At a robot's wrist, this body tilts ±125° about a cross axis and carries the last rotating joint, with up to 2,500 N m at the tilt reducer. From the point where both axes meet (x forward, y left, mm), the tilt reducer has a 170 pilot on a face at y = −82 with ten M8 on 192; an 80 mm bearing supports the other side at y = 70 to 80; the last reducer has a 130 pilot on a face at x = 162 with eight M8 on 152. An 8 mm pin clocks each reducer, the first at x = −96, the last at z = 76. Between the sides stands a fixed barrel of 51 radius, 77 from y = −50 to −32, with a neck running back, of 48 radius up to x = −100 and growing to 57 at x = −146; the barrel ends at y = 69 with a face seal, 84 to 94 across, that runs on this body at y = 70; two greased gears, 116 and 100 across, turn at x = 0 and 104, y = 85 to 99, the front one on a shaft with a 62 mm bearing at y = 37 to 61 that ends in a bevel gear. Yearly need: 1,500.

Support on both sides of a fixed barrel leads to a fork. Bearing seats and M8 threads take a reversing 2,500 N m close to thin walls, so I use ductile iron, sand-cast with cores for the inner rooms.

The right cheek is a ring of 106 mm radius round the reducer's pilot. The left cheek is also the gear case: two overlapping pockets, 121 and 104 mm across, leave 2.5 and 2 mm round the gears, and a flat rim takes a cover with eight M5. The 80 mm bearing seat lies in the floor of the larger pocket.

The bridge that joins the cheeks is cut back to a wedge, so that the neck can swing in at 125°. A boss through it holds the front shaft's bearing, and opens into the room for the bevel gears behind the last reducer. From y = 33 to −10 this boss tapers from 40 to 32 mm of radius, so it passes the neck at 125° by 3.3 mm, raw skin to raw skin, and keeps a wall of about 7.5 mm. With 2 mm more radius beside the neck it would pass by only 1.4 mm, and two castings that are each 1 mm full there would touch. The two reducer faces and the gear case are machined in three set-ups.

The model, in CadQuery:

```python
"""Tilting body."""

import math
import cadquery as cq

STOCK = 4
LEAD_IN = 1
DRILL_POINT = 140
PITCH = {3: 0.5, 4: 0.7, 5: 0.8, 6: 1, 8: 1.25, 10: 1.5, 12: 1.75, 16: 2, 20: 2.5}
TAP_DRILL = {3: 2.5, 4: 3.3, 5: 4.2, 6: 5, 8: 6.8, 10: 8.5, 12: 10.2, 16: 14, 20: 17.5}
BEARING_SHIM = 0.5
DOWEL = 8
DOWEL_HOLE = 11
J5_PILOT = 170
J6_PILOT = 130
J5_CARRIER_Y = -50
J5_CASE_Y = -82
CROSS_X = 104
CROSS_GEAR_Y = 85
GEAR_CASE_Y = (70, 103)
GEAR_FLOOR, GEAR_POCKETS = CROSS_GEAR_Y - 2, ((121, 0), (104, CROSS_X))  # across and x
J6_CASE_X = 162


def polar(r, angle):
    return r * math.cos(math.radians(angle)), r * math.sin(math.radians(angle))


def ring(d, count, first=0):
    """Even places on a bolt circle."""
    return [polar(d / 2, first + 360 * k / count) for k in range(count)]


def face(origin, way):
    """A face at origin that looks along way; its u runs along x, or along y if it looks along x."""
    return cq.Plane(origin, (0, 1, 0) if way[0] else (1, 0, 0), way)


X, Y, RIGHT = (1, 0, 0), (0, 1, 0), (0, -1, 0)
J5_CASE_BOLTS = ring(192, 10, 18)
J6_CASE_BOLTS = ring(152, 8, 22.5)
GEAR_COVER_SCREWS = [(x, side * z) for x, z in ((-46, 50), (34, 60), (72, 58), (148, 56)) for side in (1, -1)]
CENTRE = [(0, 0)]
CASE_DOWEL = {5: [(-96, 0)], 6: [(0, 76)]}

CROSS_BEARING_Y = 37  # shoulder of the bevel gear's shaft
CROSS_CLIP_Y = CROSS_BEARING_Y + 23.8 + BEARING_SHIM
SUPPORT_SEAT = 80
HAND_RIGHT = face((0, J5_CASE_Y, 0), RIGHT)
HAND_LEFT = face((0, GEAR_CASE_Y[1], 0), Y)
HAND_FRONT = face((J6_CASE_X, 0, 0), X)
HAND_PLUGS = [face((124, J5_CASE_Y + 2, z), RIGHT) for z in (30, -30)]


def outline(plane, points, origin=(0, 0, 0)):
    """A closed wire through (u, v) corners; a third figure rounds that corner."""
    stops = []
    for k, p in enumerate(points):
        here = cq.Vector(p[0], p[1])
        if len(p) < 3:
            stops.append([here])
            continue
        back, on = [(cq.Vector(*points[i % len(points)][:2]) - here).normalized() for i in (k - 1, k + 1)]
        half = math.acos(back.dot(on)) / 2
        run = p[2] / math.tan(half)
        middle = here + (back + on).normalized() * (p[2] / math.sin(half) - p[2])
        stops.append([here + back * run, middle, here + on * run])
    first = stops[0][-1]
    wire = cq.Workplane(plane, origin=origin).moveTo(first.x, first.y)
    for start, *arc in stops[1:] + stops[:1]:
        wire = wire.lineTo(start.x, start.y)
        if arc:
            wire = wire.threePointArc(*[(p.x, p.y) for p in arc])
    return wire.close()


def rod(d, start, end, x=0):
    """A cylinder along y."""
    return cq.Workplane("XZ", origin=(x, start, 0)).circle(d / 2).extrude(start - end)


def prism(points, start, end):
    """Corners (x, z) drawn out along y."""
    return outline("XZ", points, (0, start, 0)).extrude(start - end)


def turned(points, plane, spots=CENTRE):
    """Bodies of revolution from (radius, height) corners, one on each spot of the plane."""
    body = cq.Workplane("XZ").polyline(points).close().revolve(360, (0, 0, 0), (0, 1, 0)).val()
    return [body.moved(plane.location * cq.Location((u, v, 0), (0, 0, 1), 7)) for u, v in spots]


def facing(plane, d, spots=CENTRE):
    return turned([(0, 0), (d / 2, 0), (d / 2, STOCK + 1), (0, STOCK + 1)], plane, spots)


def seat(plane, d, depth, spots=CENTRE, fit=True):
    r = d / 2
    mouth = [(r, -LEAD_IN), (r + LEAD_IN + 0.5, 0.5)] if fit else [(r, 0.5)]
    return turned([(0, -depth), (r, -depth), *mouth, (0, 0.5)], plane, spots)


def groove(plane, d, depth):
    return turned([(0, -depth), (d / 2, -depth), (d / 2, 0), (0, 0)], plane)


def stepped_hole(plane, d, depth, core, drilled, spots):
    """A hole that is finished to depth in a smaller drilled one."""
    tip = drilled + core / 2 / math.tan(math.radians(DRILL_POINT / 2))
    profile = [(0, 2), (d / 2, 2), (d / 2, -depth), (core / 2, -depth), (core / 2, -drilled), (0, -tip)]
    return turned(profile, plane, spots)


def tap(plane, d, depth, spots, drilled=0):
    return stepped_hole(plane, d, depth, TAP_DRILL[d], drilled or depth + 3 * PITCH[d], spots)


def dowel_hole(plane, spots):
    return stepped_hole(plane, DOWEL, DOWEL_HOLE, DOWEL - 0.3, DOWEL_HOLE + 1, spots)


def machine(body, tools):
    """Takes the features out of the piece."""
    return body.cut(cq.Workplane("XY").newObject(tools), clean=False)


front = J6_CASE_X + STOCK

# bell that carries the J6 reducer
skin = outline("XZ", [(92, 0), (92, 30), (136, 84, 14), (front, 86), (front, 0)]).revolve(360, (0, 0, 0), (1, 0, 0))

# bridge of the fork, cut back to pass the neck
skin = skin.union(prism([(150, -62), (150, 62), (112, 62, 20), (66, 0, 34), (112, -62, 20)], -60, 74))

# boss of the front cross shaft, tapered to pass the neck by 3.3
boss = (
    cq.Workplane("XY", origin=(CROSS_X, 0, 0))
    .polyline([(0, -10), (32, -10), (33.5, 4), (40, 33), (40, GEAR_CASE_Y[0] + 2), (0, GEAR_CASE_Y[0] + 2)])
    .close()
    .revolve(360, (0, 0, 0), (0, 1, 0))
)
skin = skin.union(boss).cut(rod(162, J5_CARRIER_Y - 4, -29))

# ring that carries the J5 reducer
carrier = outline(
    "XY",
    [(0, J5_CASE_Y - STOCK), (-106, J5_CASE_Y - STOCK), (-106, J5_CARRIER_Y - 4, 4), (0, J5_CARRIER_Y - 4)],
).revolve(360, (0, 0, 0), (0, 1, 0))
skin = skin.union(carrier)

arm = prism([(40, -94), (front - 2, -76), (front - 2, 76), (40, 94)], J5_CASE_Y + 2, J5_CARRIER_Y - 6)
skin = skin.union(arm.faces("|Y").edges().fillet(4))

gear_case = prism(
    [(front + 1, -69, 5), (front + 1, 69, 5), (-44, 69, 20), (-70, 36, 20), (-70, -36, 20), (-44, -69, 20)],
    GEAR_CASE_Y[0],
    GEAR_CASE_Y[1] + STOCK,
)
skin = skin.union(gear_case.faces("|Y").edges().fillet(3))
skin = skin.union(rod(106, GEAR_CASE_Y[0] - 3, GEAR_CASE_Y[0] + 1))  # stock on the face seal's track

# rooms inside the casting
(d0, x0), (d1, x1) = GEAR_POCKETS
well = prism([(102, -36, 12), (135, -36, 12), (135, 36, 12), (102, 36, 12)], -62, 1).faces("|Y").edges().fillet(5)
room = (
    rod(d0 - 6, GEAR_FLOOR + 3, 130, x0)
    .union(rod(d1 - 6, GEAR_FLOOR + 3, 130, x1))
    .union(rod(SUPPORT_SEAT - 7, 50, 100))
    .union(rod(52, 4, 100, CROSS_X))
    .union(cq.Workplane("YZ", origin=(CROSS_X + 4, 0, 0)).circle(31).extrude(J6_CASE_X + 30 - CROSS_X - 4))
    .union(well)
)
hand = skin.cut(room).cut(rod(J5_PILOT - 9, J5_CASE_Y - 30, J5_CARRIER_Y))

hand = machine(hand, [
    *facing(HAND_RIGHT, 216),
    *facing(face((0, GEAR_CASE_Y[0], 0), RIGHT), 110),
    *facing(HAND_LEFT, 280, [(46, 0)]),
    *facing(HAND_FRONT, 260),
])
hand = machine(hand, [
    *seat(HAND_RIGHT, J5_PILOT, 29),
    *[s for d, x in GEAR_POCKETS for s in seat(HAND_LEFT, d, GEAR_CASE_Y[1] - GEAR_FLOOR, [(x, 0)], False)],
    *seat(face((0, GEAR_FLOOR, 0), Y), SUPPORT_SEAT, GEAR_FLOOR - GEAR_CASE_Y[0] + 0.5),
    *seat(face((CROSS_X, GEAR_FLOOR, 0), Y), 62, GEAR_FLOOR - CROSS_BEARING_Y),
    *seat(face((CROSS_X, CROSS_BEARING_Y, 0), Y), 57, 22, fit=False),
    *seat(HAND_FRONT, J6_PILOT, 15),
])
hand = machine(hand, [
    *tap(HAND_RIGHT, 8, 20, J5_CASE_BOLTS, 29),
    *dowel_hole(HAND_RIGHT, CASE_DOWEL[5]),
    *groove(face((CROSS_X, CROSS_CLIP_Y + 2, 0), Y), 65, 2.15),
    *tap(HAND_LEFT, 5, 12, GEAR_COVER_SCREWS),
    *tap(HAND_FRONT, 8, 17, J6_CASE_BOLTS),
    *dowel_hole(HAND_FRONT, CASE_DOWEL[6]),
    *[hole for plug in HAND_PLUGS for hole in tap(plug, 10, 14, CENTRE, 24)],
])

result = hand
```
